A small indoor robot smells solvent with two sensors, and this piece holds the left one under the deck's front corner, looking outward at 45 degrees. The corner is clipped along an edge 35 mm long. Measured from that edge's inner end, the sensor's axis is 20 mm along and 10.5 mm below the deck's underside, and its face stands 5 mm outside the edge. The sensor is a cap 17 mm across (some may run over 17.2) and 9 mm long, with pins behind it to 16.5 mm overall, and it weighs under 3 g.

The deck has two M3 screw holes, 19.8 and 29.3 mm along and 9 mm in from the edge. A neighbouring plate on the front edge ends 0.5 mm past the corner, mitred at 22.5 degrees. Five are needed a year.

The sensor weighs almost nothing, so the plate only has to place it. A 33 mm length of 20 x 15 x 1.5 mm aluminium angle gives an upright face and a flange for the deck in one piece, with a saw and a drill.

The inner end is mitred at 22.5 degrees to match the neighbour, and about 1 mm stays open between them. The outer end stops 1 mm short of the deck's corner.

The sensor hole is 17.25 mm, which accepts a cap up to 17.2 mm. Measure the cap first: for a larger one the hole must be eased with a file. It leaves a strip of only 0.9 mm along the lower edge, the plate's weak spot until the sensor is glued in, and each 0.1 mm that the hole grows takes 0.05 mm off that strip.

The 3.4 mm screw holes are 9.8 mm behind the face. A 7 mm washer there starts at 6.3 mm, clear of the cap, which ends at 4.8 mm.

The model, in CadQuery:

```python
"""Left plate.

The origin is the top of the face's inner end, at the deck's underside, 1.3 mm along and 0.8 mm outside the inner end of the deck's clipped edge.
x runs along the face, y inward and z up. DECK_TOP and SENSOR_Z are heights above the floor.
"""

from math import radians, tan
import cadquery as cq

M3_CLEAR = 3.4
DECK_T = 3
DECK_TOP = 60.5
DECK_UNDER = DECK_TOP - DECK_T
ANGLE_H, ANGLE_FLANGE, ANGLE_T, MITRE = 20, 15, 1.5, 22.5
CORNER_PLATE_L = 33
CORNER_SCREWS, CORNER_SCREW_IN = (18.5, 28), 9.8  # along the plate, and in from its face
SENSOR_Z = 47
SENSOR_ALONG = 18.7
SENSOR_HOLE = 17.25


def angle_stock(start, end, mitre_start, mitre_end):
    """A length of angle along x, its face on y = 0 and its flange under z = 0, with mitred ends."""
    back = ANGLE_FLANGE * tan(radians(MITRE))
    inside = (
        cq.Workplane("XY", origin=(start, ANGLE_T, -ANGLE_H))
        .box(end - start, ANGLE_FLANGE - ANGLE_T, ANGLE_H - ANGLE_T, centered=False)
    )
    return (
        cq.Workplane("XY")
        .polyline([(start, 0), (end, 0), (end - back * mitre_end, ANGLE_FLANGE), (start + back * mitre_start, ANGLE_FLANGE)])
        .close()
        .extrude(-ANGLE_H)
        .cut(inside)
    )


plate = (
    angle_stock(0, CORNER_PLATE_L, True, False)
    .copyWorkplane(cq.Workplane("XY"))
    .pushPoints([(along, CORNER_SCREW_IN) for along in CORNER_SCREWS])
    .hole(M3_CLEAR, ANGLE_T)
    .copyWorkplane(cq.Workplane("XZ"))
    .pushPoints([(SENSOR_ALONG, SENSOR_Z - DECK_UNDER)])
    .hole(SENSOR_HOLE, ANGLE_T)
)

result = plate
```
